This ring seals a small sanitary butterfly valve, both round the disc's rim and round its two stems. Measured from the valve's centre, the closed housing gives it a pocket 28 mm across and 16.2 mm long, with ring grooves from 21.8 to 28 mm diameter reaching 11.5 mm each way; the pipe's bore is 15.75 mm. The disc has a spherical rim of 16.5 mm, flat round shoulders 11.1 mm across at 6.1 mm out on the stem axis, then 10 mm necks that widen from 10 mm out to 11.95 mm at 12 mm, where 14 mm bushes begin. Disc and stems are one piece and must be worked in through a stem hole. It must hold 10 bar from either side and -0.8 bar, in water-based liquids from -20 to 130 °C, steam at 121 °C, and dilute caustic or nitric acid; 5,000 a year, plus spares.

EPDM stands the steam, caustic and dilute acid, and at 70 Shore A it still stretches over the disc. It is compression moulded, with two pins for the stem holes.

The body is 18 mm wide, so the 16.2 mm pocket squeezes it 10%. The 15.75 mm bore grips the rim by 0.375 mm a side. Flat pads stand at 5.7 mm, so the shoulders press in 0.4 mm; at 12 mm along the pipe they reach past the 11.1 mm shoulders. They blend into the bore with R 4, since the seal would gap at a sharp crease. The stem holes are 9.2 mm on 10 mm necks, and are recessed for the bushes.

Lips reach 10.5 mm from the centre into the grooves and hold the ring against vacuum. The back is a full 28 mm only over the middle 8 mm, where the wall must support it behind the disc. It then tapers, which leaves room for hot rubber to swell.

The part in FreeCAD (millimetres):

```python
"""Seat."""

import FreeCAD as App
import Part
from FreeCAD import Vector

BORE = 15.75
EDGE = 0.5
POCKET_D = 28
CHANNEL_D = 14
SEAT_D, SEAT_W, BACK_W = POCKET_D, 18, 8
LIP_D, LIP_BORE, LIP_W = 26, 22.2, 21  # the back tapers to the lips, which leaves room to swell
SEAT_GRIP, PAD_W = 0.4, 12  # squeeze a side on stems and shoulders; flat pads under the shoulders
PAD_BLEND = 4  # the pads blend into the bore, so the seal runs unbroken from shoulder to rim
BUSH_BORE, BUSH_L, BUSH_X = 12, 15, 12
BUSH_END = BUSH_X + BUSH_L
SHOULDER_X, SEAL_D, SEAL_X = 6.1, 10, 10  # the stems are necked where the seat seals on them
STEM_D = BUSH_BORE - 0.05
PIVOT_END = -26
STEM_END = 49.5


def profile(points, y=0):
    """Face through (x, z) points, at the given y."""
    return Part.Face(Part.makePolygon([Vector(x, y, z) for x, z in points + points[:1]]))


def stem_section(under=0):
    """Half section of both stems along X, made smaller by so much a side."""
    stem, seal = STEM_D / 2 - under, SEAL_D / 2 - under
    return [(PIVOT_END, 0), (STEM_END, 0), (STEM_END, stem), (BUSH_X, stem), (SEAL_X, seal),
            (-SEAL_X, seal), (-BUSH_X, stem), (PIVOT_END, stem)]


bore, face, tip, pad = BORE / 2, SEAT_W / 2, LIP_W / 2, SHOULDER_X - SEAT_GRIP
ramp = bore + EDGE - pad

section = [(SEAT_D / 2, BACK_W / 2), (LIP_D / 2, tip), (LIP_BORE / 2, tip), (LIP_BORE / 2, face),
           (bore + EDGE, face), (bore, face - EDGE)]  # closes up when clamped
section += [(x, -z) for x, z in reversed(section)]
seat = profile(section).revolve(Vector(0, 0, 0), Vector(0, 0, 1), 360)
seat = seat.makeFillet(EDGE, [e for e in seat.Edges if abs(abs(e.CenterOfMass.z) - tip) < 1e-4])

# the two pads, which run out into the bore at 45 degrees
pad_section = [(pad, PAD_W / 2), (pad, -PAD_W / 2), (pad + ramp, -PAD_W / 2 - ramp), (pad + ramp, PAD_W / 2 + ramp)]
right_pad = profile(pad_section, -bore).extrude(Vector(0, 2 * bore, 0))
left_pad = right_pad.mirror(Vector(0, 0, 0), Vector(1, 0, 0))
seat = seat.multiFuse([right_pad, left_pad]).removeSplitter()
blends = [e for e in seat.Edges
          if isinstance(e.Curve, Part.Line)
          and abs(e.tangentAt(e.FirstParameter).z) > 0.9999
          and abs(e.CenterOfMass.x) < SHOULDER_X]
seat = seat.makeFillet(PAD_BLEND, blends)

# stem holes, recessed for the bushes
stems = profile(stem_section(SEAT_GRIP)).revolve(Vector(0, 0, 0), Vector(1, 0, 0), 360)
bushes = [Part.makeCylinder(CHANNEL_D / 2, BUSH_L, Vector(x, 0, 0), Vector(1, 0, 0)) for x in (-BUSH_END, BUSH_X)]
seat = seat.cut(stems.multiFuse(bushes).removeSplitter()).removeSplitter()

result = seat
Part.show(result)
```
